The hour hand of a large open wall clock sits on the plastic tube of a bought movement. Heights are from the step on that tube, positive toward the viewer.

- The tube is 5 mm across for 3 mm in front of the step, and 5.8 mm behind it. Its wall is 0.45 mm thick, and a 4 mm shaft turns inside with 0.1 mm play, which must not be squeezed shut.
- A fixed bush ends at -1 mm. Its nut and 14 mm washer should be hidden.
- The minute hand's back is at +5 mm; its balance weight reaches back to +4.2 mm, at radii of 90 to 112 mm. Keep 1.5 mm clear.
- The owner turns the hand on its tube to set it, yet it must hold at least five times its own moment.
- Gold, readable from 10 m (3 mm wide or more), and clearly shorter than the 238 mm minute hand.
- 2,000 a year.

A plain hole in thin sheet would bear on the tube over 0.5 mm and let a long hand wobble. A tight solid bush would squeeze the thin tube onto the shaft. So the hand has a collar of four sprung fingers, whose bore narrows from 5.1 to 4.85 mm at the tips. The slits run on into the hub, to almost 8 mm from the axis, so that it springs too. I estimate 16 N mm to turn it, against its own moment of 1.5; this is to be tested.

The hand is 0.5 mm aluminium 5052, light and ductile enough to form. It is laser cut, and one press stroke raises the collar and a rib about 1 mm high. The collar's rounded mouth seats on the step, which leaves 0.8 mm to the fixed bush. The collar and rib both pass 2.9 mm behind the minute hand's parts.

It reaches 161 mm, with a spade 19 mm wide two thirds of the way out and a 4 mm tip. The 28 mm hub covers the washer. Gold anodising is thin enough for the fit.

CAD program (CadQuery, mm):

```python
"""Hour hand, face up along x: z = 0 is the back of its sheet, 0.2 behind the step on the tube."""

import math

import cadquery as cq

HAND_T = 0.5
HUB_D = 28
RIB_R, RIB_ROOT_R, RIB_SLOPE = 2.5, 2, 38  # the hollow of a rib, about 1 deep
RIB_START = 11  # the rib runs through the neck into the hub
HOUR_REACH, HOUR_TIP_W, HOUR_TIP_R, HOUR_RIB_END = 161, 4, 1, 118
HOUR_LEAF = [
    [(13, 5.5)], [(24, 8.5), (39, 10), (56, 8), (72, 4), (86, 3), (100, 3.5)],
    [(104, 8), (109, 9.5), (115, 7.5), (120, 4), (128, 2)],
]
COLLAR_ROOT_D, COLLAR_TIP_D, COLLAR_H, COLLAR_BEND_R = 5.1, 4.85, 2.3, 0.5
COLLAR_FOOT_D, FINGER_ROOT_W, FINGER_TIP_W = 8, 3.5, 1.2
SLIT_W, SLIT_REACH, SLIT_END_D = 0.5, 7, 1.5  # the slits run on into the hub, which springs with the fingers


def rib(start, end, skin):
    """The round-ended ridge that a rib is formed on, or with a skin of HAND_T the rib's outside."""
    slope = math.radians(RIB_SLOPE)
    root_r, crown_r = RIB_ROOT_R - skin, RIB_R + skin
    half_w = (RIB_ROOT_R + RIB_R) * math.sin(slope)
    crown_z = RIB_ROOT_R - (RIB_ROOT_R + RIB_R) * math.cos(slope)

    def root(angle):
        return (-half_w + root_r * math.sin(angle), RIB_ROOT_R - root_r * math.cos(angle))

    return (
        cq.Workplane("YZ", origin=(start, 0, 0))
        .moveTo(-half_w, skin)
        .threePointArc(root(slope / 2), root(slope))
        .threePointArc(
            (-crown_r * math.sin(slope / 2), crown_z + crown_r * math.cos(slope / 2)),
            (0, crown_z + crown_r),
        )
        .lineTo(0, skin - HAND_T)
        .lineTo(-half_w, skin - HAND_T)
        .close()
        .revolve(180, (0, 0), (0, -1))
        .faces(">X").wires().toPending()
        .extrude((end - start) / 2)
        .mirror("YZ", ((start + end) / 2, 0, 0), union=True)
    )


def leaf(strokes):
    """The swelling blade of a hand, alike on both sides of x."""
    # one point draws a line, several a smooth curve
    half = cq.Workplane("XY").moveTo(0, 0)
    for stroke in strokes:
        if len(stroke) == 1:
            half = half.lineTo(*stroke[0])
        else:
            half = half.spline(stroke, includeCurrent=True)
    return (
        half.lineTo(strokes[-1][-1][0], 0)
        .close()
        .extrude(HAND_T)
        .mirror("XZ", union=True)
    )


def slits(height):
    pair = (
        cq.Workplane("XY")
        .rect(2 * SLIT_REACH, SLIT_W)
        .extrude(height)
        .union(
            cq.Workplane("XY")
            .pushPoints([(-SLIT_REACH, 0), (SLIT_REACH, 0)])
            .circle(SLIT_END_D / 2)
            .extrude(height)
        )
        .rotate((0, 0, 0), (0, 0, 1), 45)
    )
    return pair.union(pair.rotate((0, 0, 0), (0, 0, 1), 90))


def hour_blank(hole_d):
    tip = (
        cq.Workplane("XY")
        .center(HOUR_REACH / 2, 0)
        .rect(HOUR_REACH, HOUR_TIP_W)
        .extrude(HAND_T)
        .edges("|Z and >X")
        .fillet(HOUR_TIP_R)
    )
    return (
        cq.Workplane("XY")
        .circle(HUB_D / 2)
        .extrude(HAND_T)
        .union(leaf(HOUR_LEAF))
        .union(tip)
        .cut(cq.Workplane("XY").circle(hole_d / 2).extrude(HAND_T))
        .cut(slits(HAND_T))
    )


def collar_form(skin):
    """The tapered peg that the collar is formed on, or with a skin of HAND_T the collar's outside."""
    lean = (COLLAR_ROOT_D - COLLAR_TIP_D) / 2 / COLLAR_H
    knee = (COLLAR_ROOT_D / 2 + skin * (1 - lean), skin)
    return (
        cq.Workplane("XZ")
        .polyline([
            (0, -HAND_T), (COLLAR_FOOT_D / 2, -HAND_T), (COLLAR_FOOT_D / 2, skin), knee,
            (COLLAR_TIP_D / 2 + skin, COLLAR_H), (0, COLLAR_H),
        ])
        .close()
        .revolve(360, (0, 0), (0, 1))
        .edges(cq.selectors.RadiusNthSelector(1))  # the knee, between the tip and the foot
        .fillet(COLLAR_BEND_R + HAND_T - skin)
    )


def collar():
    """The tapered fingers rise toward the front and lean inward; their bend leads the tube in from behind."""
    side = [
        (COLLAR_FOOT_D, 0), (COLLAR_FOOT_D, HAND_T), (FINGER_ROOT_W / 2, HAND_T + COLLAR_BEND_R / 2),
        (FINGER_TIP_W / 2, COLLAR_H),
    ]
    fingers = (
        cq.Workplane("XZ")
        .polyline(side + [(-x, z) for x, z in reversed(side)])
        .close()
        .extrude(COLLAR_FOOT_D, both=True)
    )
    return (
        fingers.union(fingers.rotate((0, 0, 0), (0, 0, 1), 90))
        .intersect(collar_form(HAND_T))
        .cut(collar_form(0))
        .cut(slits(COLLAR_H))
    )


result = (
    hour_blank(COLLAR_FOOT_D)
    .union(rib(RIB_START, HOUR_RIB_END, HAND_T))
    .cut(rib(RIB_START, HOUR_RIB_END, 0))
    .union(collar())
)
```
